A robot's wrist head swings on one side only. This part is its journal: it joins the head to its bearing and drive gear, and a second shaft runs through it. Sizes are along the swing axis, from the mid-plane.
- Head: a flat face at 38 mm, 92 mm across, round an oil room of 73 mm. On one side the head's nose stands round this face up to 41 mm, as the wall of a 92 mm recess. It is hollow behind the face, which takes no threads within 30° of the nose's middle.
- The fixed housing begins at 42 mm and must not be touched.
- A shaft seal runs on 55 mm diameter, from 42 to 47 mm.
- Swing bearing: 50 mm bore, from 48 to 56 mm.
- The drive gear centres on 32 mm, and clamps that bearing's inner ring through a 0.5 mm shim, with eight M4 screws on a 42.4 mm circle. It brings up to 50 N m.
- Inner shaft: two 15 × 28 × 7 mm bearings, starting at 39 and 52.5 mm, back to back.
- No oil may leak between head and hub.

Seal track, two kinds of bearing seat and gear pilot must all be true to one axis, so this is a turned part. I take tempered 42CrMo4: the M4 threads leave only 1.8 mm of wall under the 50 mm seat.

The flange is 3.5 mm thick and ends at 41.5 mm, half a millimetre short of the housing. Eight countersunk M3 screws hold it without standing out; they are 36° apart, with none towards the nose. Inside their circle, an O-ring of 75 × 1 mm lies in a face groove round the oil room.

Then come the steps: 55 mm for the seal, 50 for the bearing, 32 for the gear. The 50 mm seat ends at 55.8 mm, 0.2 short of the bearing, so that the gear clamps the ring and not the hub. The ring bears on the hub's shoulder at a mean radius of 26 mm, so eight M4 at 4 kN hold 8 × 4 × 0.15 × 26 = 125 N m, two and a half times the peak.

Inside, a rib of 24 mm bore parts the two 27.99 mm seats and takes the outer rings' thrust.

The model, in CadQuery:

```python
"""J5 hub. J5 is the swing axis: z runs along it from the mid-plane, and the head's nose lies towards -X."""

import math
import cadquery as cq

PITCH = {3: 0.5, 4: 0.7, 5: 0.8, 6: 1, 8: 1.25, 10: 1.5, 12: 1.75}  # ISO 261
CLEAR = {3: 3.4, 4: 4.5, 5: 5.5, 6: 6.6, 8: 9, 10: 11, 12: 13.5}  # ISO 273
SUNK = 2.24  # ISO 10642: head over thread
PLAY = 0.04
SNUG = 0.01
FACE_GROOVES = {1: (1.5, 0.75), 1.5: (2, 1.1), 2: (2.7, 1.5)}  # in a flat joint, by cord: width, depth
J5_RING = (50, 66, 8)
J5_SEAT = 48
J5_SEAL = (55, 63, 5)
HUB_O_RING = (75, 1)
HEAD_DISC = 92
HEAD_SIDE = (25.5, 38)
CROSS_BEARING = (15, 28, 7)
CROSS_ROWS = (39, 52.5)  # back to back, with their load centres 23 apart: 1.7 kN at the inner shaft's peak torque, C0 2.5 kN
HUB_END, HUB_NOSE, HUB_PILOT, HUB_BORE = J5_SEAT + J5_RING[2] - 0.2, CROSS_ROWS[1] + CROSS_BEARING[2], 32, CROSS_BEARING[1] - SNUG
CROSS_GAP = CROSS_ROWS[0] + CROSS_BEARING[2]

base, flange_top = HEAD_SIDE[1], 41.5
bore_r, disc_r, pilot_r = HUB_BORE / 2, HEAD_DISC / 2 - PLAY, HUB_PILOT / 2
seal_r, ring_r = J5_SEAL[0] / 2, J5_RING[0] / 2

# (radius, z), with the chamfers drawn in
J5_HUB = [
    (bore_r, base + 0.3), (bore_r + 0.3, base),
    (disc_r - 0.3, base), (disc_r, base + 0.3),
    (disc_r, flange_top - 0.3), (disc_r - 0.3, flange_top),
    (seal_r, flange_top),
    (seal_r, J5_SEAT - 0.5), (seal_r - 0.5, J5_SEAT),
    (ring_r, J5_SEAT),
    (ring_r, HUB_END - 0.5), (ring_r - 0.5, HUB_END),
    (pilot_r, HUB_END),
    (pilot_r, HUB_NOSE - 0.3), (pilot_r - 0.3, HUB_NOSE),
    (bore_r + 0.3, HUB_NOSE), (bore_r, HUB_NOSE - 0.3),
    (bore_r, CROSS_ROWS[1]), (12, CROSS_ROWS[1]),
    (12, CROSS_GAP), (bore_r, CROSS_GAP),
]

hub = cq.Workplane("XZ").polyline(J5_HUB).close().revolve(360, (0, 0), (0, 1))

# O-ring groove in the joint face
inside, cord = HUB_O_RING
groove_r, (width, depth) = (inside + cord) / 2, FACE_GROOVES[cord]
hub = (
    hub.copyWorkplane(cq.Workplane("XY", origin=(0, 0, base)))
    .circle(groove_r + width / 2)
    .circle(groove_r - width / 2)
    .cutBlind(depth)
)

# Hub screws: M3, countersunk in the flange
hub = (
    hub.copyWorkplane(cq.Workplane("XY", origin=(0, 0, flange_top)))
    .polarArray(41.3, -126, 252, 8)
    .cskHole(CLEAR[3], SUNK * 3, 90)
)

# Gear screws: M4 x 12 with a grip of 4
hub = (
    hub.copyWorkplane(cq.Workplane("XY", origin=(0, 0, HUB_END)))
    .polarArray(42.4 / 2, 0, 360, 8)
    .hole(4, math.ceil(12 - 4 + 2 * PITCH[4]))
)

result = hub
```
